A drone's nose wheel springs up and down on this sliding leg, which also steers it. Datum: the leg's lower end; heights are upwards, with the aircraft standing.

- Foot: a 20.9 mm spigot, 20 mm long, enters from below; a 4 mm cross pin sits at height 10.
- Guide: a bare aluminium tube of 25 mm bore surrounds the leg from height 184 to 330.
- Steering pin: 6 mm, fixed across the guide at height 223. It must turn the leg and stop its stroke.
- Stroke: 45 mm out (down) and 12 mm in.
- Inside: a coil spring of 20.5 mm outside diameter.
- Wheel axle: 103 mm below the datum. On landing it takes 560 N upwards and 225 N backwards.
- Steering torque: 5.5 N m at peak.
- Free height above: up to 380.
- Rain, grit, no regular greasing. 60 a year.

Bore and guide fix the section: the spring needs 21 mm inside and the guide allows 25 mm outside. I take 25 × 2 mm stainless 304 tube and grind it to 24.9 mm, so it has 0.1 mm of play in the guide and no plating to wear through.

Bending is greatest at the guide's mouth with the leg fully out, 184 + 103 + 45 = 332 mm above the axle: 225 N × 0.332 m = 75 N m. The slot leaves about 510 mm³ there, so the stress is 147 MPa, against a yield of about 215 MPa.

This slot, through both walls, does two jobs. It is 6.2 mm wide, so the 6 mm pin turns the leg with little play, and 57 mm between end centres, exactly the stroke, so its ends are the stops. With the aircraft standing, its lower end lies 24 mm above the guide's mouth, where the tube is then whole.

The leg is 333 mm long. Fully extended, 104 mm still remain in the guide, four diameters, but that does not keep it from jamming. The 225 N, acting 332 mm below the guide's mouth, press the leg against the guide with 943 N at the mouth and 718 N at the leg's top end. Dry steel on aluminium has a friction coefficient of about 0.45, so in a bare guide some 750 N of friction oppose the 560 N that should push the leg in, and it can stick on landing. I therefore ask the guide's designer to bore it to 28 mm and line it over its whole length with a 1.5 mm sleeve of PTFE-filled acetal, reamed to 25 mm in place and drilled for the steering pin, which also keeps it from creeping out. At a coefficient of about 0.2 the friction falls to 330 N, and the leg slides. Its 24.9 mm suits the sleeve's bore; it must not be fitted in a guide without the sleeve.

CAD program (CadQuery, mm):

```python
"""Nose strut. The steering pin runs in its slot, which ends the stroke."""

import math
import cadquery as cq

STANCE = 4  # it stands nose down on its loaded strut; the propeller clears the ground by 42, and by 22 with the strut on its stop
FLOOR_Z = -115
MAIN_AXLE, MAIN_WHEEL, NOSE_WHEEL = (470, 1313, -456), (170, 30, 132), (125, 40, 70)  # x, y, z; diameter, width, rim
NOSE_Y = 630
STROKE = (-45, 12)
STRUT = (25, 2)
STRUT_TOP = 5
FORK, FOOT, SPIGOT, STEER_HUB = (58, 46, 24, 71, 10), (32, 22), 20, (44, 14)  # fork: outside, inside, depth, axle to crown, crown; a plain fork
ARM_TOP = 17.5


def sin(angle):
    return math.sin(math.radians(angle))


def cos(angle):
    return math.cos(math.radians(angle))


THRUST_HEIGHT = MAIN_WHEEL[0] / 2 - MAIN_AXLE[1] * sin(STANCE) - MAIN_AXLE[2] * cos(STANCE)
NOSE_AXLE_Z = (NOSE_WHEEL[0] / 2 - THRUST_HEIGHT - NOSE_Y * sin(STANCE)) / cos(STANCE)
STEER_ARM_Z = FLOOR_Z + ARM_TOP - STEER_HUB[1]
STEER_PIN_Z = STEER_ARM_Z + STEER_HUB[1] / 2
FOOT_Z = NOSE_AXLE_Z + FORK[3] + FORK[4]
STRUT_Z = FOOT_Z + FOOT[1]
STRUT_LENGTH = round(STRUT_TOP - STRUT_Z)


def tube(d, wall, length):
    return cq.Workplane("XY").circle(d / 2).circle(d / 2 - wall).extrude(length)


STRUT_GROUND = STRUT[0] - 0.1  # slides in the guide's acetal sleeve, never on bare aluminium
STRUT_SLOT = (STEER_PIN_Z - STRUT_Z - sum(STROKE) / 2, STROKE[1] - STROKE[0], 6.2)  # middle z, between centres, width

openings = (
    cq.Workplane("XZ")
    .pushPoints([(0, STRUT_SLOT[0])])
    .slot2D(STRUT_SLOT[1] + STRUT_SLOT[2], STRUT_SLOT[2], 90)
    .pushPoints([(0, SPIGOT / 2)])
    .circle(2)
    .extrude(20, both=True)
)
strut = tube(STRUT_GROUND, STRUT[1] - (STRUT[0] - STRUT_GROUND) / 2, STRUT_LENGTH).cut(openings)

result = strut
```
